Design one half of a clamp that holds a drone's tubular arm. Two halves close round the tube, one from above and one from below.

- Datum: the tube's axis. The tube is carbon, 40 mm outside and 36 mm inside, and may not be drilled here.
- Flat plates lie 22.5 mm above and below the axis, at the arm's tip only above. At the arm's root their tongues are 60 mm wide.
- M3 bolts pass through plates and clamp at 23.5 mm to each side of the axis, tightened to 1 N m.
- The nearest clamps stand 16 mm apart along the tube, centre to centre.
- Worst load: at full thrust each root clamp passes about 380 N to a plate, along the tube, by friction alone.
- Mist and vibration; every gram on the arm counts.
- 18,000 halves a year.

Friction sets the layout. Two M3 bolts at 1 N m pull about 1,670 N each, and 3,340 N × 0.15 gives 500 N against the 380 N needed. That only works if the preload reaches the tube, so each half stops 0.25 mm short of the axis. The 0.5 mm gap between them lets the bolts squeeze.

The half is a plain profile, 55 mm wide and 6 mm thick along the tube, with a 20 mm radius seat. It fits the 60 mm tongues and leaves 10 mm between neighbouring clamps. Over the tube 2.5 mm of metal remains. The 3.4 mm bolt holes run 1.8 mm from the seat, which keeps the bolts close to the tube and the clamp narrow.

Aluminium 6061-T6 is light and stiff enough. Left bare, though, it doesn't stand the mist: wet aluminium corrodes where it touches carbon, and here that is the seat. So each half is anodised all over, about 15 µm thick and sealed, after drilling and before it goes on the tube. The coat adds less than 0.01 mm to each face, which the gap between the halves takes up. The profile is milled and the two bolt holes are drilled. Because the profile is symmetrical, one piece serves above and below the tube.

The part in FreeCAD (millimetres):

```python
"""Spar clamp. Anodised all over, 15 µm, and sealed, after drilling."""

import FreeCAD as App
import Part
from FreeCAD import Vector

M3_CLEAR = 3.4
SPAR_D = 40
CLAMP_W, CLAMP_H, CLAMP_T, CLAMP_GAP, CLAMP_BOLT = 55, 22.5, 6, 0.5, 23.5


def clamp_half(thickness):
    """One half, over the spar's axis. The halves stand apart, so that the bolts squeeze the tube."""
    block = Part.makeBox(thickness, CLAMP_W, CLAMP_H - CLAMP_GAP / 2,
                         Vector(-thickness / 2, -CLAMP_W / 2, CLAMP_GAP / 2))
    corners = [e for e in block.Edges
               if e.CenterOfMass.z > CLAMP_H - 0.01 and abs(e.CenterOfMass.y) > CLAMP_W / 2 - 0.01]
    block = block.makeFillet(1, corners)
    spar = Part.makeCylinder(SPAR_D / 2, thickness, Vector(thickness / 2, 0, 0), Vector(-1, 0, 0))
    return block.cut(spar)


thickness = CLAMP_T
pinned = False

clamp = clamp_half(thickness)
for y in (-CLAMP_BOLT, CLAMP_BOLT):
    clamp = clamp.cut(Part.makeCylinder(M3_CLEAR / 2, CLAMP_H, Vector(0, y, 0)))
if pinned:
    clamp = clamp.cut(Part.makeCylinder(1.5, CLAMP_H))   # M3

result = clamp.removeSplitter()
Part.show(result)
```
